A hand-cranked worm box tilts a loaded welding table through this gear.

- Mate: a toothed sector cut as a 120-tooth wheel, module 3, 20 degrees pressure angle, 20 mm thick, at 210 mm centres.
- Shaft: 25 mm, with an 8 x 7 x 50 key that stands 3 mm out. Its collar, 32 mm across, lies 1 mm outside the sector's outer face.
- A 34 mm washer and an M10 screw hold the gear from its inner end, where there is free room.
- Torque: 124 N m at this shaft, worst case, held for hours and moved slowly by hand.
- Greased teeth, in a dusty shop.
- 300 are needed each year.

Module 3 at 210 mm centres gives 20 teeth, and so 6:1. The load is 124 / 0.03 = 4.1 kN on a 20 mm wide sector, or 4,130 / (20 x 3 x 0.322) = 214 MPa at the tooth root. That asks for hardened 42CrMo4.

The toothed part is 30 mm wide and covers the sector on both sides, but the key needs more length than that. A boss therefore extends the hub to 55 mm on the free side. The key's straight 42 mm then carries 124 / 0.0125 = 9.9 kN at 79 MPa.

The boss is 50 mm across, just under the 52.5 mm root circle, so the hob runs out over it without touching. It still leaves 9 mm of steel over the keyway. The blank is turned, the keyway is cut, and the teeth are hobbed before hardening.

The model, in build123d:

```python
"""Tilt pinion."""

from math import acos, cos, degrees, hypot, pi, radians, sin, tan
from build123d import *

FACE = 135  # reach of the tooth and keyway cuts each way, more than the gear's length
MODULE = 3
BACKLASH = 0.12
KEY_ROOM = 0.3
TILT_TEETH = 20
TILT_PINION_W = 30
TILT_BORE = 25
TILT_BOSS_D, TILT_PINION_L = 50, 55  # a boss on the pinion's inner side takes the long key
TILT_KEY = (8, 7, 50, 4)


def polar(r, angle):
    return r * cos(radians(angle)), r * sin(radians(angle))


def chamfered(section):
    """The corners (radius, z) of a half section; a third number chamfers that corner."""
    points = []
    for before, corner, after in zip(section[-1:] + section, section, section[1:] + section[:1]):
        if len(corner) == 2:
            points.append(corner)
            continue
        for other in (before, after):
            share = corner[2] / hypot(other[0] - corner[0], other[1] - corner[1])
            points.append((corner[0] + (other[0] - corner[0]) * share, corner[1] + (other[1] - corner[1]) * share))
    return points


def outline(points, plane=Plane.XY):
    with BuildSketch(plane) as sketch:
        with BuildLine():
            Polyline(*points, close=True)
        make_face()
    return sketch.sketch


def half_section(section):
    return outline(chamfered(section), Plane.XZ)


def keyway_top(key, shaft_d):
    return shaft_d / 2 - key[3] + key[1] + KEY_ROOM


def keyway(key, shaft_d):
    return outline([(0, -key[0] / 2), (keyway_top(key, shaft_d), -key[0] / 2), (keyway_top(key, shaft_d), key[0] / 2), (0, key[0] / 2)])


def tooth_gap(module, teeth):
    """The gap that follows a 20 degree involute tooth standing on the x axis."""
    pitch_r, pressure = module * teeth / 2, radians(20)
    base, root, tip = pitch_r * cos(pressure), pitch_r - 1.25 * module, pitch_r + 1.1 * module
    start = max(base, root)

    def half(r):
        roll = acos(min(base / r, 1))
        return degrees(pi / 2 / teeth + BACKLASH / 2 / pitch_r + tan(roll) - roll - tan(pressure) + pressure)

    radii = [start + (tip - start) * (k / 5) ** 1.5 for k in range(6)]
    flanks = [[polar(r, 180 / teeth + side * half(r)) for r in radii] for side in (-1, 1)]
    feet = [polar(root, 180 / teeth + side * half(start)) for side in (-1, 1)]
    with BuildSketch() as gap:
        with BuildLine():
            for flank, foot in zip(flanks, feet):
                Spline(*flank)
                if start > root:
                    Line(foot, flank[0])
            Line(*feet)
            Line(flanks[0][-1], flanks[1][-1])
        make_face()
    return gap.sketch


def pinion_section(teeth, bore, width, boss_d=0, length=0):
    tip = MODULE * (teeth + 2) / 2
    boss = [(boss_d / 2, width), (boss_d / 2, length, 1)] if boss_d else []
    return [(bore / 2, 0, 0.7), (tip, 0, 1), (tip, width, 1), *boss, (bore / 2, length or width, 0.7)]


TILT_PINION_SECTION = pinion_section(TILT_TEETH, TILT_BORE, TILT_PINION_W, TILT_BOSS_D, TILT_PINION_L)
section = TILT_PINION_SECTION
teeth = TILT_TEETH
key = TILT_KEY
bore = TILT_BORE

with BuildPart() as gear:
    revolve(half_section(section), Axis.Z)
    with BuildSketch():
        with PolarLocations(0, teeth):
            add(tooth_gap(MODULE, teeth))
        add(keyway(key, bore))
    extrude(amount=FACE, both=True, mode=Mode.SUBTRACT)

result = gear.part
```
